- Tightens a split clamp that sits out of a tool's reach, beside and below a battery box on a drone.
- Datum: the clamp's entry face, distances along the screw axis away from the clamp.
- Clamp, going inward: 8 mm of 5.5 mm clearance hole, a 6 mm slit, then 9 mm of M5 thread.
- The box's floor is 7 mm above the axis from 1 to 111 mm. Nuts under it come down to 3 mm above the axis, at 6 mm to one side.
- A hand has free room only beyond 126 mm.
- Tightening torque: up to 3 N m, with no special tool.
- Outdoors, vibration. 60 a year.

An ordinary screw would fit the clamp, but its head would be under the box. So the part is a screw with a very long neck, turned in one piece.

The neck is 10 mm thick, which leaves 2 mm under the box's floor and lets it pass the nuts. It is 172 mm long, so its end stands 46 mm out in the free room. There a 4 mm cross hole, 12 mm from the end, takes a tommy bar, and an 18 x 5 mm knob serves for quick turning by hand.

The M5 end is 22 mm long. It crosses the clearance hole and the slit, then engages 8 mm of thread without bottoming. The neck's shoulder presses on the clamp. Threadlocker on the M5 end keeps vibration from turning it loose; it is renewed whenever the clamp has been opened.

3 N m pulls about 3 kN, which is 211 MPa in the thread before any twist. That is too near the yield of 6061, so I use 7075-T6.

CAD program (build123d, mm):

```python
"""Clamp spindle."""

import math
from functools import cache
from build123d import *

SIDES = (1, -1)
PITCH = {3: 0.5, 4: 0.7, 5: 0.8, 6: 1}
HEADS = {"ISO4762": {3: (5.5, 3, 2.5), 4: (7, 4, 3), 5: (8.5, 5, 4), 6: (10, 6, 5)}, "TAPPING": {3: (5.7, 2.4, 2)},
         "ISO7380": {3: (5.7, 1.65, 2), 4: (7.6, 2.2, 2.5), 5: (9.5, 2.75, 3), 6: (10.5, 3.3, 4)}}  # diameter, height, key
LEAD_IN = 0.5
CLAMP_H = 28
PIN_L = 45
PIN_THREAD = (5, 9.5)
PLATE_T = 4
DECK = CLAMP_H + PLATE_T
BUTTON_THREAD = 16
ISOLATOR_H = 26
ISOLATOR_SCREW = 30
ENGINE_Z = DECK + ISOLATOR_H + PLATE_T
ENGINE_BOLT = 30  # four M6 on a 60 mm square
HUB_SEAT = (201, 210)
HUB_DRAW = 0.5
HUB_NUT = (12, 17, 4.5)
HUB_NUT_PITCH = 1
PROP_Z = 215
MUFFLER_X = 67
EXHAUST_Y = 36
MUFFLER_SCREW = 17
HORN_R = 15
STUD_H = 5.4
IGNITION_SCREW = 20
PROP_CIRCLE = 32
PROP_BOLTS = 6
NECK_D = 64
NECK_PITCH = 3
NECK_THREAD = 32
CAP_H = 36
CAP_TOP = 10
CAP_RELIEF = 6
PUMP_SCREW = 20
COCK_SCREW = 15
COCK_SQUARE = (-16, -10)
RELAY_SCREW = 30
LEG_D = 25
BAR_Z = 490
CROSS_W = 20
CROSS_Z = 285
TRAY_W = 15
TRAY_Y = 62.5
TRAY_Z = BAR_Z - (LEG_D + TRAY_W) / 2
TRAY_UNDER = TRAY_Z - TRAY_W / 2
BEACON_SCREW = 16
SMA_D = 6.35
SMA_PITCH = 25.4 / 36
SWITCH_SCREW = 15
ALTIMETER_SCREW = 25
CAMERA_SCREW = 16.5
VESSEL_BOLT = 157
OUTLET_Z = 436
CONE_SEAT = 12.4
VESSEL_EAR = 12
BEARER_TOP = CROSS_Z + 1.5 * CROSS_W
LANCE_D = 16
LANCE_TIP = -1008
LANCE_Y = 67
LANCE_Z = 385
LANCE_THREAD = 18
LANCE_PITCH = 1.5
PINCH_Z = -14
SPINDLE_END = -116
LANCE_CLAMP_Y = (-11, 12)
SLIT = 6
SPINDLE_L, SPINDLE_THREAD = LANCE_Y + LANCE_CLAMP_Y[0] - SPINDLE_END, 22
SPINDLE_KNOB = (18, 10, 5)  # its diameter, the shank's, and its thickness
TOMMY_D, TOMMY_Z = 4, SPINDLE_L - 12
HEAD_HALF = 18
TEE_HALF = 12
GAUGE_DROP = 8
GAUGE_STEM = (10, 6)
VALVE_X = -60
VALVE_L = 70
VALVE_SCREW = 18
NIPPLE_D = 18
NIPPLE_PITCH = 1.5
NIPPLE_L = 10
VALVE_FLANGE, VALVE_EAR = (18, 22), 22
LANCE_L = VALVE_X - VALVE_L / 2 + LANCE_THREAD - 2 - LANCE_TIP


def sin(degrees):
    return math.sin(math.radians(degrees))


def cos(degrees):
    return math.cos(math.radians(degrees))


def rod(d, start, end):
    run = Vector(end) - Vector(start)
    return Solid.make_cylinder(d / 2, run.length, Plane(start, z_dir=run))


def post(d, z0, z1, x=0, y=0):
    return rod(d, (x, y, z0), (x, y, z1))


def span(size, middle=0):
    return middle - size / 2, middle + size / 2


def cut(*solids):
    for solid in solids:
        add(solid, mode=Mode.SUBTRACT)


def square(x, y):
    return [(a * x, b * y) for a in SIDES for b in SIDES]


def circle(radius, count, first=0):
    return [(radius * cos(first + 360 * k / count), radius * sin(first + 360 * k / count)) for k in range(count)]


def tapped(d, ends, pitch=None, male=False):
    return [{"male": male, "d": d, "pitch": pitch or PITCH[d], "from": tuple(a), "to": tuple(b)} for a, b in ends]


def upright(places, z0, z1):
    return [((x, y, z0), (x, y, z1)) for x, y in places]


PROP_HOLES = circle(PROP_CIRCLE / 2, PROP_BOLTS, 30)
EXHAUST_THREADS = [((MUFFLER_X, EXHAUST_Y, z), (MUFFLER_X, EXHAUST_Y - 12, z)) for z in span(2 * MUFFLER_SCREW)]
HUB_THREADS = upright(PROP_HOLES, PROP_Z, HUB_SEAT[0])
RELAY_SCREWS = [(0, s * RELAY_SCREW) for s in SIDES]
GNSS_SCREWS = [(0, -30), (0, 30)]
THREADS = {
    "Hinge pin": tapped(PIN_THREAD[0], upright([(0, 0)], -PIN_L, -PIN_L - PIN_THREAD[1]), male=True),
    "Lower crankcase": tapped(6, upright(square(ENGINE_BOLT, ENGINE_BOLT), ENGINE_Z, ENGINE_Z + 12)),
    "Cylinder": tapped(5, EXHAUST_THREADS),
    "Crankshaft": tapped(HUB_NUT[0], upright([(0, 0)], HUB_SEAT[1] - HUB_DRAW, HUB_SEAT[1] + HUB_NUT[2]), HUB_NUT_PITCH, male=True),
    "Drive hub": tapped(5, HUB_THREADS),
    "Hub nut": tapped(HUB_NUT[0], upright([(0, 0)], 0, HUB_NUT[2]), HUB_NUT_PITCH),
    "Throttle": tapped(3, upright([(0, HORN_R)], 0, STUD_H + 3)),
    "Servo horn": tapped(3, upright([(0, HORN_R)], STUD_H, -3)),
    "Ignition box": tapped(4, upright([(s * IGNITION_SCREW, 0) for s in SIDES], 0, 9)),
    "Isolator": [t for zs in ((0, 8), (ISOLATOR_H, ISOLATOR_H - 8)) for t in tapped(5, upright([(0, s * ISOLATOR_SCREW) for s in SIDES], *zs))],
    "Fuel pump": tapped(4, upright([(s * PUMP_SCREW, 0) for s in SIDES], 0, 9)),
    "Fuel cock": tapped(4, upright([(0, s * COCK_SCREW) for s in SIDES], 0, 9)),
    "Fuel spindle": tapped(3, upright([(0, 0)], COCK_SQUARE[0], COCK_SQUARE[0] + 8)),
    "Starter relay": tapped(3, upright(RELAY_SCREWS, 0, -8)),
    "Pack plug": tapped(BUTTON_THREAD, upright([(0, 0)], 0, -10), 1, male=True),
    "Fuel barb": tapped(5, upright([(0, 0)], 0, -5), male=True),
    "Fuel elbow": tapped(10, upright([(0, 0)], 0, -5), 1, male=True),
    "Filler neck": tapped(NECK_D, upright([(0, 0)], 0, 4 - NECK_THREAD), NECK_PITCH, male=True),
    "Filler cap": tapped(NECK_D, upright([(0, 0)], -CAP_H, -CAP_TOP - CAP_RELIEF), NECK_PITCH),
    "Link screw": tapped(3, upright([(0, 0)], 0, -6), male=True),
    "Lever screw": tapped(3, upright([(0, 0)], 0, -6), male=True),
    "Shell screw": tapped(4, upright([(0, 0)], 0, -8), male=True),
    "Strap nut": tapped(5, upright([(0, 0)], -2.2, 2)),
    "Vessel": tapped(6, upright([(s * VESSEL_BOLT, 0) for s in SIDES], (CONE_SEAT - 6) / 2, VESSEL_EAR)),
    "Cap vent": tapped(5, upright([(0, 0)], 0, -CAP_TOP), male=True),
    "Satellite receiver": tapped(4, upright(GNSS_SCREWS, 0, 10)),
    "Arming button": tapped(BUTTON_THREAD, upright([(0, 0)], 0, -20), 1, male=True),
    "Button nut": tapped(BUTTON_THREAD, upright([(0, 0)], 0, 4), 1),
    "Plug nut": tapped(BUTTON_THREAD, upright([(0, 0)], 0, 4), 1),
    "Radio aerial": tapped(SMA_D, upright([(0, 0)], 0, -10), SMA_PITCH, male=True),
    "Aerial nut": tapped(SMA_D, upright([(0, 0)], 0, 2), SMA_PITCH),
    "Beacon": tapped(4, [((0, y, 0), (10, y, 0)) for y in span(2 * BEACON_SCREW)]),
    "Master switch": tapped(4, upright([(0, s * SWITCH_SCREW) for s in SIDES], 0, -12)),
    "Altimeter": tapped(4, upright([(s * ALTIMETER_SCREW, 0) for s in SIDES], 0, -12)),
    "Camera": tapped(3, upright([(0, s * CAMERA_SCREW) for s in SIDES], 0, -8)),
    "Valve actuator": tapped(4, upright([(s * VALVE_SCREW, TRAY_Y - LANCE_Y) for s in SIDES], TRAY_UNDER - LANCE_Z, TRAY_UNDER - LANCE_Z - 12))
    + tapped(4, upright([(0, s * VALVE_EAR) for s in SIDES], VALVE_FLANGE[1], VALVE_FLANGE[1] + 10)),
    "Valve body": tapped(LANCE_D, [((-VALVE_L / 2, 0, 0), (LANCE_THREAD - 2 - VALVE_L / 2, 0, 0))], LANCE_PITCH)
    + tapped(NIPPLE_D, [[(-VALVE_X, s * (TEE_HALF + y), 0) for y in (0, NIPPLE_L)] for s in SIDES], NIPPLE_PITCH, male=True),
    "Vessel head": tapped(NIPPLE_D, [[(0, -HEAD_HALF - y, OUTLET_Z - BEARER_TOP) for y in (0, NIPPLE_L)]], NIPPLE_PITCH, male=True)
    + tapped(GAUGE_STEM[0], [[(0, HEAD_HALF - y, OUTLET_Z - BEARER_TOP - GAUGE_DROP) for y in (0, GAUGE_STEM[1])]], 1),
    "Vessel gauge": tapped(GAUGE_STEM[0], [[(0, HEAD_HALF - y, -GAUGE_DROP) for y in (0, GAUGE_STEM[1])]], 1, male=True),
    "Hose union": tapped(NIPPLE_D, upright([(0, 0)], 0, NIPPLE_L), NIPPLE_PITCH),
    "Lance": tapped(LANCE_D, [((LANCE_L - LANCE_THREAD, 0, 0), (LANCE_L, 0, 0))], LANCE_PITCH, male=True),
    "Lance clamp": tapped(5, [((0, SLIT / 2, PINCH_Z), (0, LANCE_CLAMP_Y[1], PINCH_Z))]),
    "Clamp spindle": tapped(5, upright([(0, 0)], -4, -SPINDLE_THREAD), male=True),
}


@cache
def make_clamp_spindle():
    """Draws the split clamp shut, from the far side of the battery box; a tommy bar tightens it."""
    with BuildPart() as spindle:
        knob, shank, knob_t = SPINDLE_KNOB
        add(post(knob, SPINDLE_L - knob_t, SPINDLE_L))
        add(post(shank, 0, SPINDLE_L))
        add(post(5, -SPINDLE_THREAD, 0))
        chamfer(spindle.faces().sort_by(Axis.Z)[0].edges(), LEAD_IN)
        cut(rod(TOMMY_D, (-knob, 0, TOMMY_Z), (knob, 0, TOMMY_Z)))
    return spindle.part


@cache
def make_standard(name):
    """A screw or dowel by its name."""
    norm, size = name.split()
    d, length = map(float, size.lstrip("M").split("x"))
    with BuildPart() as part:
        if norm == "ISO2338":
            add(post(d, 0, length))
            chamfer(part.edges().filter_by(GeomType.CIRCLE), d / 10)
        else:
            head, height, key = HEADS[norm][d]
            crown = 0.45 * head if norm == "ISO4762" else 0.3 * head
            rim = 0.9 * height if norm == "ISO4762" else 0.3 * height
            with BuildSketch(Plane.XZ):
                Polygon((0, -length), (0.4 * d, -length), (d / 2, 0.1 * d - length), (d / 2, 0), (head / 2, 0), (head / 2, rim), (crown, height), (0, height), align=None)
            revolve()
            with BuildSketch(Plane.XY.offset(height)):
                RegularPolygon(key / 2, 6, major_radius=False)
            extrude(amount=-0.55 * height, mode=Mode.SUBTRACT)
    return part.part


AL6061, AL7075, AL5052 = "aluminium 6061-T6", "aluminium 7075-T6", "aluminium 5052-H32"
GREY, DARK, BRIGHT, BLACK, RED = "#7f8f95 anodised aluminium", "#3a4246 anodised aluminium", "aluminium", "black plastic", "#c0211b"
GEAR = "#6c7a80 paint"
MADE = {
    (AL5052, DARK): ["Upper plate"],
    (AL5052, BRIGHT): ["Tank strap", "Receiver bridge"],
    (AL5052, "#a9b9bf anodised aluminium"): ["Battery lid"],
    (AL5052, GEAR): ["Battery box", "Beacon bracket", "Aerial tab", "Vessel guide"],
    (AL6061, DARK): ["Lower plate", "Root clamp base", "Root clamp cap", "Tip clamp base", "Tip clamp cap", "Leg hanger", "Hanger cap", "Mount plate", "Engine plate", "Controller plate"],
    (AL6061, GREY): ["Inner tube", "Side tube", "Outer tube", "Strut", "Strut eye", "Lance clamp", "Fuel manifold", "Bearer bush", "Rail bush"],
    (AL6061, GEAR): ["Leg frame", "Skid", "Side rail", "Crossbar", "Brace left", "Brace right", "Vessel bearer", "Lance rail", "Tray rail", "Tray front", "Tray rear"],
    (AL7075, GREY): ["Hinge sleeve", "Hinge spigot", "Lance", "Clamp spindle"],
    (AL7075, BRIGHT): ["Hub washer"],
    ("ASA", f"{RED} plastic"): ["Shell"],
    ("PA12", f"{RED} plastic"): ["Arm collar", "Filler well"],
    ("PA12", BLACK): ["Antenna mast", "Controller case", "Hub box", "Hub lid"],
    ("HDPE", "white plastic"): ["Fuel tank"],
    ("acetal (POM)", "#434c51 plastic"): ["Filler cap", "Throttle link"],
    ("rubber NBR", "black rubber"): ["Cap gasket", "Well seal"],
    ("rubber EPDM", "#666f73 rubber"): ["Skid sleeve"],
    ("foam", "black rubber"): ["Battery spacer", "Battery pad", "Damping pad", "Tank pad", "Rain seal"],  # closed-cell nitrile foam, which bears petrol
    ("FR4", "green plastic"): ["Controller board", "Hub board"],
}
SAME_SHAPE = {f"{place} clamp {half}": f"clamp_{half}" for place in ("Root", "Tip") for half in ("base", "cap")}
STANDARD = {
    "ISO2338 4x8": ["Root dowel", "Tip dowel"],
    "TAPPING 3x8": ["Controller board screw", "Hub board screw"],
    "ISO7380 M3x6": ["Servo screw", "Battery lid screw", "Camera screw"],
    "ISO7380 M3x8": ["Relay screw"],
    "ISO7380 M4x8": ["Keeper screw", "Bridge screw", "Receiver screw"],
    "ISO7380 M4x10": ["Latch screw", "Ignition screw", "Pump screw", "Valve screw", "Well screw"],
    "ISO7380 M4x12": ["Beacon screw"],
    "ISO7380 M4x25": ["Rail screw"],
    "ISO7380 M4x30": ["Hub lid screw"],
    "ISO7380 M4x6": ["Spigot screw"],
    "ISO7380 M6x16": ["Hanger screw"],
    "ISO4762 M3x8": ["Controller case screw"],
    "ISO4762 M5x10": ["Strap bolt"],
    "ISO4762 M5x12": ["Isolator foot screw", "Isolator head screw"],
    "ISO4762 M5x16": ["Root screw", "Tip screw"],
    "ISO4762 M5x20": ["Strut screw", "Pinch screw"],
    "ISO4762 M5x30": ["Hanger cap screw"],
    "ISO4762 M5x40": ["Propeller bolt"],
    "ISO4762 M5x45": ["Root bolt", "Tip bolt"],
    "ISO4762 M5x70": ["Muffler screw"],
    "ISO4762 M6x16": ["Engine bolt"],
    "ISO4762 M6x30": ["Vessel bolt"],
    "ISO7040 M5": ["Hinge nut"],
}
UNITS = {  # bought units: their parts with finish and grams
    "two-stroke two-cylinder boxer petrol motor 122 cc 13 hp with electric starter and choke servo": {
        "Lower crankcase": ("#8d9698 paint", 310), "Upper crankcase": ("#8d9698 paint", 300), "Main bearing": ("steel", 30), "Shaft seal": ("black rubber", 6),
        "Crankshaft": ("steel", 430), "Drive hub": (BRIGHT, 60), "Hub nut": ("steel", 5), "Hall sensor": (BLACK, 4), "Cylinder": (BRIGHT, 350), "Spark plug": ("chrome", 24),
        "Connecting rod": ("steel", 40), "Piston": (BRIGHT, 68), "Reed block": (BLACK, 25), "Carburettor": (BRIGHT, 100), "Throttle": ("brass", 12),
        "Choke": ("zinc steel", 8), "Choke servo": ("#a5aeb1 paint", 22), "Air filter": ("chrome", 90), "Starter gears": (BRIGHT, 190), "Starter motor": ("black paint", 260)},
    "balanced carbon propeller 29 x 10, clockwise, 8000 rpm": {"Propeller CW": ("#4f585a paint", 240)},
    "balanced carbon propeller 29 x 10, anticlockwise, 8000 rpm": {"Propeller CCW": ("#4f585a paint", 240)},
    "side-outlet muffler for 122 cc twin": {"Muffler": (BRIGHT, 112)},
    "twin CDI ignition 6 to 8.4 V 7 W": {"Ignition box": ("#a5aeb1 paint", 140)},
    "standard servo 7.4 V 2 A 2 N m": {"Servo": (BLACK, 62), "Servo horn": (BRIGHT, 4)},
    "wire-rope isolator 80 x 26, 300 N in tension": {"Isolator": (BRIGHT, 62)},
    "adjustable over-centre toggle latch 180 kg with safety catch": {"Latch base": ("stainless steel", 24), "Latch lever": ("stainless steel", 45)},
    "hardened shoulder screw 6 x 45 with M5 thread": {"Hinge pin": ("zinc steel", 14)},
    "sintered bronze friction washer 6.2 x 24 x 2": {"Friction washer": ("brass", 6)},
    "nest of five disc springs 18 x 6.2 x 0.8, 4.7 high when free": {"Disc springs": ("blackened steel", 6)},
    "ground steel spacer bush 6 x 12 x 13": {"Thrust bush": ("zinc steel", 8)},
    "Micro-Fit 3.0 socket and plug, 6 ways": {"Harness plug": (BLACK, 3)},
    "Micro-Fit 3.0 socket and plug, 4 ways": {"Lead plug": (BLACK, 2)},
    "Micro-Fit 3.0 socket and plug, 2 ways": {"Probe plug": (BLACK, 1)},
    "keeper for toggle latch": {"Latch keeper": ("stainless steel", 8)},
    "ribbed rubber tube plug 45 with two slit holes": {"Arm plug": ("black rubber", 12)},
    "domed rubber tube plug 22": {"Skid plug": ("#4c5558 rubber", 6)},
    "split rubber grommet 16 x 6.5": {"Harness grommet": ("black rubber", 1)},
    "split rubber grommet 16 x 13.5": {"Tube grommet": ("black rubber", 1)},
    "split flanged rubber cable bush 8 x 4": {"Coax bush": ("black rubber", 1), "Beacon bush": ("black rubber", 1)},
    "split flanged FKM cable bush 22 x 18": {"Lead bush": ("black rubber", 1)},
    "edge clip with cable tie, for 3 to 6 mm plate": {"Edge clip": (BLACK, 1)},
    "self-adhesive cable clip 16 x 28": {"Lead clip": ("#8fa3a8 plastic", 1)},
    "flanged button screw M3x6": {"Link screw": ("stainless steel", 0.6), "Lever screw": ("stainless steel", 0.6)},
    "flanged button screw M4x8": {"Shell screw": ("stainless steel", 1.4)},
    "CLINCH M3": {"Lid nut": ("zinc steel", 0.3)},
    "self-clinching nut M5": {"Strap nut": ("zinc steel", 1)},
    "rubber tank bush 24 x 18": {"Tank bush": ("black rubber", 2)},
    "spin-weld HDPE filler neck M64x3": {"Filler neck": (BLACK, 40)},
    "tank vent valve M5": {"Cap vent": (BLACK, 1)},
    "hose barb M5 with sealing ring, for 3 mm hose": {"Fuel barb": ("brass", 3)},
    "swivel elbow hose barb M10x1 with sealing ring": {"Fuel elbow": ("brass", 18)},
    "petrol feed pump with regulator and anti-siphon valve 7.4 V 5 W": {"Fuel pump": (BLACK, 130)},
    "tank fitting with level sensor 7.4 V": {"Fuel pickup": (BRIGHT, 55)},
    "push-in tank drain with screw cap": {"Sump drain": (BRIGHT, 15)},
    "quarter-turn panel fuel cock with detents, for 5 mm hose": {"Fuel cock": (BRIGHT, 45), "Fuel spindle": ("stainless steel", 22), "Fuel lever": (f"{RED} plastic", 3)},
    "formed in-tank fuel hose 5 x 8 with weighted strainer": {"Pickup hose": ("black rubber", 30)},
    "flight controller with IMU, barometer, two supplies and two CAN ports 7.4 V 4 W": {"Flight controller": ("#30343a plastic", 90)},
    "control and video radio 7.4 V 5 W": {"Radio": ("#5b6570 plastic", 60)},
    "868 MHz emergency-stop receiver with relay and inner antenna 7.4 V 0.5 W": {"Stop receiver": ("#5b6570 plastic", 40)},
    "potted six-way solid-state starter relay with CAN and current limit, 60 A": {"Starter relay": (BLACK, 190)},
    "dual-antenna GNSS receiver with compass 7.4 V 2 W": {"Satellite receiver": ("#6d868d plastic", 120)},
    "sealed push button 16 mm 2 A": {"Arming button": ("stainless steel", 22), "Button cap": (BLACK, 1)},
    "panel nut M16x1": {"Button nut": ("stainless steel", 3), "Plug nut": ("stainless steel", 3)},
    "helical GNSS antenna": {"Heading antenna": ("#a9bcc2 plastic", 20)},
    "2.4 GHz whip aerial with bulkhead base": {"Radio aerial": ("#d5dcde plastic", 12)},
    "SMA panel nut": {"Aerial nut": ("brass", 0.4)},
    "LED status beacon 7.4 V 3 W": {"Beacon": ("#b9c6ca plastic", 30)},
    "sealed two-pole master switch off-stop-run 2 A": {"Master switch": ("#77858a plastic", 40)},
    "radar altimeter 7.4 V 2 W": {"Altimeter": (BLACK, 110)},
    "forward camera 7.4 V 2 W": {"Camera": (BLACK, 55)},
    "sealed lithium battery pack 7.4 V 14 Ah with protection and thermistor": {"Battery": ("#27425f plastic", 540)},
    "sealed lithium starter battery pack 14.8 V 4 Ah 100 A with protection and thermistor": {"Starter battery": ("#5f2727 plastic", 440)},
    "sealed keyed two-pole bulkhead plug M16x1 60 A": {"Pack plug": (BLACK, 14)},
    "certified dry-powder pressure vessel 16 L 14 bar with cock, gauge, charging valve and burst disc": {
        "Vessel": (f"{RED} paint", 3950), "Vessel head": ("brass", 520), "Vessel cock": ("chrome", 40), "Vessel gauge": ("chrome", 15)},
    "swivel hose union M18x1.5 with O-ring, barbed tail and swaged ferrule": {"Hose union": ("brass", 40)},
    "powder hose 13 x 19, 150 long": {"Short hose": ("black rubber", 35)},
    "powder hose 13 x 19, 285 long": {"Long hose": ("black rubber", 65)},
    "ball valve DN10 PN40 with tee": {"Valve body": ("brass", 340), "Valve ball": ("chrome", 25)},
    "quarter-turn actuator with gear motor and spring return 7.4 V 6 W": {"Valve actuator": (BLACK, 150), "Actuator output": ("steel", 18)},
}
PIECES = {
    **{name: {"folder": SAME_SHAPE.get(name, name.lower().replace(" ", "_")), "material": material, "finish": finish} for (material, finish), names in MADE.items() for name in names},
    **{name: {"bought": size, "finish": "stainless steel"} for size, names in STANDARD.items() for name in names},
    **{name: {"bought": unit, "finish": finish, "grams": grams} for unit, parts in UNITS.items() for name, (finish, grams) in parts.items()},
}
for name, piece in PIECES.items():
    if name in THREADS:
        piece["threads"] = THREADS[name]
    if "bought" in piece and piece["finish"].endswith("rubber"):
        piece["material"] = "rubber NBR"
PIECES["Filler neck"]["material"] = "HDPE"
PIECES["Propeller CW"]["material"] = PIECES["Propeller CCW"]["material"] = "carbon fibre"
PIECES["Shaft seal"]["material"] = PIECES["Lead bush"]["material"] = "rubber FKM"

result = make_clamp_spindle() if make_clamp_spindle else make_standard(PIECES['Clamp spindle']['bought'])
```
